- Job: back plate of a peeling head. It hangs the head on a vertical rail carriage and carries the take-up reel's spindle and motor.
- Datum: centre of the carriage's face; x right as seen from the front, y forward, z up.
- Carriage: four M3 threads, 25 x 25, 4 deep.
- Spindle axis at x = 62, z = -53. Its bearing cartridge, 38 across, sits on the front with four M3 screws on a 31 circle; a 15 collar passes through.
- Motor bracket on the back: M4 at x = 29.5 and 94.5, z = -41 and -65.
- Side plate against the left edge, x = -38: M4 at z = -40, 0, 45; 4 mm dowels at z = -27, 56; all at y = 5.
- Reel's rear flange: y = 14, radius 84.
- Peel bar passes under the plate from x = -38 to -26, its top at z = -89.
- Steel target for the home switch on the back at x = 0, z = 49.
- Sensor lead with plug, 12 hole, at x = -27, z = -60.
- Loads: 90 N sideways on the reel, 58 in front of the cartridge's seat; 6.5 Nm; head weight about 53 N.
- Yearly need: 150.

Carriage, spindle and side plate must stay square to each other, so one flat plate carries all three. I mill it from 10 mm 6061-T6 tooling plate. The reel's 90 N at 58 mm bends it with 5.2 Nm; over the 104 mm of height left at the spindle's hole that is 5200 / 1733 = 3 MPa, so it is there for stiffness and threads.

The side plate's screws enter the left edge, where 10 mm leaves 3 mm on each side of M4. Two dowel holes of 4.01 mm beside them are a sliding fit, so that the joint can be taken apart and comes back to the same place.

The carriage screws are counterbored by 1.5 mm. An M3 x 12 then enters the carriage by 3.5 of its 4 mm, and the heads stay 2.5 mm clear of the reel. A 21 mm hole passes the spindle's collar. The upper right corner is cut off on a slant, as nothing is fixed there. An M5 thread takes a steel screw as the home target.

The part in FreeCAD (millimetres):

```python
"""Spool plate.

The result's origin is on the spindle's axis in the plate's back face, 62 right of the brief's datum and 53 below it; y points backward.
"""

import FreeCAD as App
import Part
from FreeCAD import Vector
from math import cos, radians, sin, tan

X, Y = Vector(1, 0, 0), Vector(0, 1, 0)
PLATE = 10
CARRIAGE_15 = (32, 58.8, 16, 25, 4)  # width, length, height, hole pitch, hole depth
LIFT_X = 174
LIFT_Z = 275
COLUMN_Y = 358
LIFT_HOME_Z = 327
HEAD_TOP = 338
HEAD_Y = COLUMN_Y - CARRIAGE_15[2]
SIDE_X = 126
HEAD_FRONT = HEAD_Y - PLATE
DOWEL_SLIP = 4.01
PEEL_Z = 186
BAR_X = SIDE_X + PLATE
BAR_W = 12
REEL_X = 236
REEL_Z = 222
CARTRIDGE_BORE = 21
HAT_W = 48
PITCH = {3: 0.5, 4: 0.7, 5: 0.8, 6: 1, 8: 1.25}
CLEARANCE = {2.2: 2.9, 2.9: 3.2, 3: 3.4, 4: 4.5, 5: 5.5, 6: 6.6}
CAP_HEAD = {3: 5.5, 4: 7, 5: 8.5, 6: 10}


def square(pitch, other=None):
    return [Vector(a * pitch / 2, 0, b * (other or pitch) / 2) for a in (-1, 1) for b in (-1, 1)]


def ring(radius, count, start=45):
    angles = [radians(start + k * 360 / count) for k in range(count)]
    return [Vector(radius * cos(a), 0, radius * sin(a)) for a in angles]


def outline(*corners):
    """A plate from corners (x, z) or (x, z, radius), its back at HEAD_Y."""
    points = [Vector(c[0], HEAD_Y, c[1]) for c in corners]
    plate = Part.Face(Part.makePolygon(points + points[:1])).extrude(Y * -PLATE)
    for x, z, radius in (c for c in corners if len(c) == 3):
        middle = Vector(x, HEAD_Y - PLATE / 2, z)
        plate = plate.makeFillet(radius, [e for e in plate.Edges if e.CenterOfMass.distanceToPoint(middle) < 0.01])
    return plate


def bore(places, direction, d, depth):
    return [Part.makeCylinder(d / 2, depth, place, direction) for place in places]


def drill(places, direction, d, depth):
    points = [Part.makeCone(d / 2, 0, d / 2 / tan(radians(59)), place + direction * depth, direction) for place in places]
    return bore(places, direction, d, depth) + points


def tap(places, direction, m, depth):
    """A blind thread, with the tap drill's hole and point below it."""
    return bore(places, direction, m, depth) + drill(places, direction, m - PITCH[m], depth + 3 * PITCH[m])


SPOOL_PLATE_AT = Vector(REEL_X, HEAD_Y, REEL_Z)
DOWELS = [Vector(BAR_X, HEAD_Y - PLATE / 2, z) for z in (248, 331)]
HEAD_LEAD = Vector(BAR_X + 11, HEAD_Y, 215)
LEAD_HOLE = 12
FLAG_SCREWS = [Vector(LIFT_X, HEAD_Y, LIFT_HOME_Z - 3)]  # its steel head passes the home switch
HEAD_SCREWS = [Vector(LIFT_X, HEAD_FRONT, LIFT_Z) + hole for hole in square(CARRIAGE_15[3])]  # their clearance lets the head be lined up before they are tightened
CORNER_SCREWS = [Vector(BAR_X, HEAD_Y - PLATE / 2, z) for z in (235, 275, 320)]
CARTRIDGE_SCREWS = [SPOOL_PLATE_AT + hole for hole in ring(15.5, 4)]
HAT_SCREWS = [SPOOL_PLATE_AT + hole for hole in square(HAT_W + 17, 24)]

plate = outline((BAR_X, PEEL_Z + 1), (REEL_X + 46, PEEL_Z + 1, 10), (REEL_X + 46, REEL_Z + 30, 20), (REEL_X - 20, HEAD_TOP, 20), (BAR_X, HEAD_TOP))

holes = bore([SPOOL_PLATE_AT], -Y, CARTRIDGE_BORE, PLATE)
holes += bore([HEAD_LEAD], -Y, LEAD_HOLE, PLATE)
holes += drill(DOWELS, X, DOWEL_SLIP, BAR_W)
holes += bore(FLAG_SCREWS, -Y, 5, PLATE)
holes += bore(HEAD_SCREWS, Y, CLEARANCE[3], PLATE)
holes += bore(HEAD_SCREWS, Y, CAP_HEAD[3] + 1, 1.5)
holes += bore(CARTRIDGE_SCREWS, -Y, CLEARANCE[3], PLATE)
holes += bore(HAT_SCREWS, -Y, 4, PLATE)
holes += tap(CORNER_SCREWS, X, 4, 20 - PLATE + 1.5)

result = plate.cut(holes).removeSplitter().translated(-SPOOL_PLATE_AT)
Part.show(result)
```
